- Job: centre a coil spring at each end, between a vibraphone's damper beam above and a steel floor below, and keep it from squeaking on the steel.
- Spring: 28 mm outside, 2.8 mm wire, so 22.4 mm inside; squeezed from 51.5 to 43.5 mm at each pedal stroke.
- Load: 137 to 172 N.
- The beam tilts by about 10 degrees as it goes down.
- Both steel faces have a 6 mm hole; the walls are 2 mm and 3 mm thick.
- The spring's length allows 2 mm between its end and the steel.
- Room: 25 mm radius, since a stop bolt hangs 32 mm away.
- It must stay put while the spring is being fitted.
- Two an instrument, 800 a year.

Acetal slides quietly against steel and turns easily from bar, and 800 a year don't call for a mould. The load is light for it: 172 N on the coil's ring of about 220 mm² is 0.8 MPa.

The flange is 30 mm across, just wider than the spring, and 2 mm thick as the spring's length asks. A 5 mm spigot centres the coil. It is 22 mm wide at its root, 0.2 mm clear of the wire all round, and narrows to 20 mm, so that the spring finds it easily and can lean as the beam tilts.

On the other side, a 6.1 mm peg presses into the 6 mm hole and holds the seat without glue, even upside down under the beam. At 3 mm long it fills the thicker wall, so one shape serves both ends.

The model, in CadQuery:

```python
"""Spring seat."""

import cadquery as cq

SPRING_D = 28
SPRING_WIRE = 2.8
SEAT_D, SEAT_T, SEAT_SPIGOT, SEAT_PEG_D, SEAT_PEG_L = 30, 2, 5, 6, 3

SEAT_R = SPRING_D / 2 - SPRING_WIRE - 0.2
SEAT_PROFILE = [(0, -SEAT_PEG_L), (SEAT_PEG_D / 2 + 0.05, -SEAT_PEG_L), (SEAT_PEG_D / 2 + 0.05, 0), (SEAT_D / 2, 0), (SEAT_D / 2, SEAT_T),
                (SEAT_R, SEAT_T), (SEAT_R - 1, SEAT_T + SEAT_SPIGOT), (0, SEAT_T + SEAT_SPIGOT)]

result = cq.Workplane("XZ").polyline(SEAT_PROFILE).close().revolve(360, (0, 0, 0), (0, 1, 0))
```
